Stations are in mm behind the shoulder on which the pulley's hub seats.
- Pulley, in front of the shoulder: bore 11 (j6 fit), 23 long, key 4 x 4 x 18 with 12.5 over the key, M4 screw in the shaft's end.
- Front ball bearing: bore 15, from 5.15 to 16.15. It locates the shaft both ways.
- Magnet core with a ring at each end: bore 18, from 33 to 114, to be shrunk on.
- Rear ball bearing: bore 12, from 131 to 141, pushed forward by a spring.
- Encoder: bore 8, from 148 to 167, M3 set screw at 164.5. Other parts begin at 169.
- Loads: 320 N radial at mid-pulley, 8.1 Nm, 100 N axial; 3,000 rpm.
- 2,000 a year.

Every hub and ring slides on from an end, so the diameters step down both ways from a 20 mm collar. The collar stops the front bearing on one side and the core's first ring on the other. A circlip groove in front of the bearing takes the axial load the other way.

I turn it from C45 bar, mill the keyway and the encoder's flat, and grind the seats between centres so that they run true together. Plain ends would give the grinder's centres no seat, so the rear end has a 60° centre hole 3.35 mm across, and the M4 hole a 60° countersink 6 mm across, which leaves 7.7 mm of full thread. The core seat is 18.03 mm for the shrink fit; the bearing seats are 0.01 mm over size. Behind the core the shaft drops to 17 mm, which lets the core pass and still gives the rear bearing a shoulder.

The weak section is the keyway's inner end, 2.5 mm from the shoulder. Bending of 320 N x 9 mm gives about 29 MPa and the torque 35 MPa in shear, together about 70 MPa before notch effects. C45 yields at several times that.

CAD program (FreeCAD, mm):

```python
"""Shaft."""

import math
import FreeCAD as App
import Part
from FreeCAD import Vector

LEAD_IN = 0.5
SPIGOT_L = 6
FLANGE_T = 10
FLANGE_END = FLANGE_T + SPIGOT_L
FRONT_BEARING, BEARING_PROUD = (15, 35, 11), 0.15  # the bearing stands this far out of the motor's flange, so that a plate screwed on behind clamps it
REAR_BEARING, REAR_BEARING_Y = (12, 32, 10), 131
RETAINER_Y = FLANGE_END + BEARING_PROUD
FRONT_BEARING_Y = RETAINER_Y - FRONT_BEARING[2]
MODULES, MODULE_L = 5, 15
STACK_Y, STACK_L = 36, MODULES * MODULE_L
CORE_SEAT_D = 18
CORE_FIT = 0.03
BALANCE_T = 3
SHAFT_D, SHAFT_OUT = 11, 23
KEY_W, KEY_L, KEYWAY_DEPTH, END_THREAD_L = 4, 18, 2.5, 10
KEYWAY_W = KEY_W - 0.03  # P9, the tight seat
CIRCLIP_GROOVE_D, CIRCLIP_GROOVE_W = 14.3, 1.1  # DIN 471 for 15
COLLAR_D, REAR_NECK_D, BEARING_FIT = 20, 17, 0.01
ENCODER_SHAFT_D, SHAFT_END, FLAT_L, FLAT_DEPTH = 8, 167, 5, 0.5  # it ends short of the parts that begin at 169
CENTRE_D, CENTRE_DRILL_D, CENTRE_DEPTH = 3.35, 1.6, 3.5  # centre hole in the rear end, for grinding
THREAD_CENTRE_D = 6  # countersink of the end thread, which is the front centre
tan = lambda degrees: math.tan(math.radians(degrees))


def turned(points):
    """A body of revolution about Z from its half section, as (diameter, z)."""
    corners = [Vector(d / 2, 0, z) for d, z in points]
    section = Part.Face(Part.makePolygon(corners + corners[:1]))
    return section.revolve(Vector(0, 0, 0), Vector(0, 0, 1), 360)


def tube(bore, outside, length):
    return Part.makeCylinder(outside / 2, length).cut(Part.makeCylinder(bore / 2, length))


def slot(length, width, depth, at):
    """A round-ended slot along Z, centred on at and extruded along Y."""
    r, h = width / 2, (length - width) / 2
    a, b = at + Vector(r, 0, -h), at + Vector(r, 0, h)
    c, d = at + Vector(-r, 0, h), at + Vector(-r, 0, -h)
    outline = Part.Wire([
        Part.LineSegment(a, b).toShape(),
        Part.Arc(b, at + Vector(0, 0, h + r), c).toShape(),
        Part.LineSegment(c, d).toShape(),
        Part.Arc(d, at + Vector(0, 0, -h - r), a).toShape(),
    ])
    return Part.Face(outline).extrude(Vector(0, depth, 0))


def tapped(at, d, pitch, length):
    """A blind thread, with the tap drill three pitches deeper and its point."""
    core, deep = d - pitch, length + 3 * pitch
    return turned([(0, 0), (d, 0), (d, length), (core, length), (core, deep), (0, deep + core / 2 / tan(70))]).translated(at)


def shaft_section(stock=0.0):
    """Half section of the shaft at its finished sizes; a stock above 0 would leave that much on the seats for grinding."""
    c, more = LEAD_IN + stock, 2 * stock
    end, core, pickup = SHAFT_D + more, CORE_SEAT_D + CORE_FIT + more, ENCODER_SHAFT_D - 0.02 + more
    front, rear = (bearing[0] + BEARING_FIT + more for bearing in (FRONT_BEARING, REAR_BEARING))
    core_y0, core_y1, rear_end = STACK_Y - BALANCE_T, STACK_Y + STACK_L + BALANCE_T + 1, REAR_BEARING_Y + REAR_BEARING[2] + 1
    return [(end - 2 * c, -SHAFT_OUT), (end, c - SHAFT_OUT), (end, 0), (front - 2 * c, 0), (front, c), (front, RETAINER_Y), (COLLAR_D, RETAINER_Y),
            (COLLAR_D, core_y0), (core, core_y0), (core, core_y1 - 1), (REAR_NECK_D, core_y1), (REAR_NECK_D, REAR_BEARING_Y), (rear, REAR_BEARING_Y),
            (rear, rear_end - c), (rear - 2 * c, rear_end), (pickup, rear_end), (pickup, SHAFT_END - c), (pickup - 2 * c, SHAFT_END)]


def make_shaft():
    shaft = turned([(0, -SHAFT_OUT), *shaft_section(), (0, SHAFT_END)])
    groove = tube(CIRCLIP_GROOVE_D, COLLAR_D, CIRCLIP_GROOVE_W)
    shaft = shaft.cut(groove.translated(Vector(0, 0, FRONT_BEARING_Y - CIRCLIP_GROOVE_W)))
    shaft = shaft.cut(slot(KEY_L, KEYWAY_W, KEY_W, Vector(0, SHAFT_D / 2 - KEYWAY_DEPTH, -SHAFT_OUT / 2)))
    shaft = shaft.cut(Part.makeBox(ENCODER_SHAFT_D, 2, FLAT_L, Vector(-ENCODER_SHAFT_D / 2, ENCODER_SHAFT_D / 2 - FLAT_DEPTH, SHAFT_END - FLAT_L)))
    shaft = shaft.cut(tapped(Vector(0, 0, -SHAFT_OUT), 4, 0.7, END_THREAD_L))
    # Both centres are cones of 60 degrees
    shaft = shaft.cut(turned([(0, -SHAFT_OUT), (THREAD_CENTRE_D, -SHAFT_OUT), (0, THREAD_CENTRE_D / 2 / tan(30) - SHAFT_OUT)]))
    cone_end, drill_end = SHAFT_END - (CENTRE_D - CENTRE_DRILL_D) / 2 / tan(30), SHAFT_END - CENTRE_DEPTH
    shaft = shaft.cut(turned([(0, SHAFT_END), (CENTRE_D, SHAFT_END), (CENTRE_DRILL_D, cone_end), (CENTRE_DRILL_D, drill_end), (0, drill_end - CENTRE_DRILL_D / 2 / tan(60))]))
    return shaft.removeSplitter()


result = make_shaft()
Part.show(result)
```
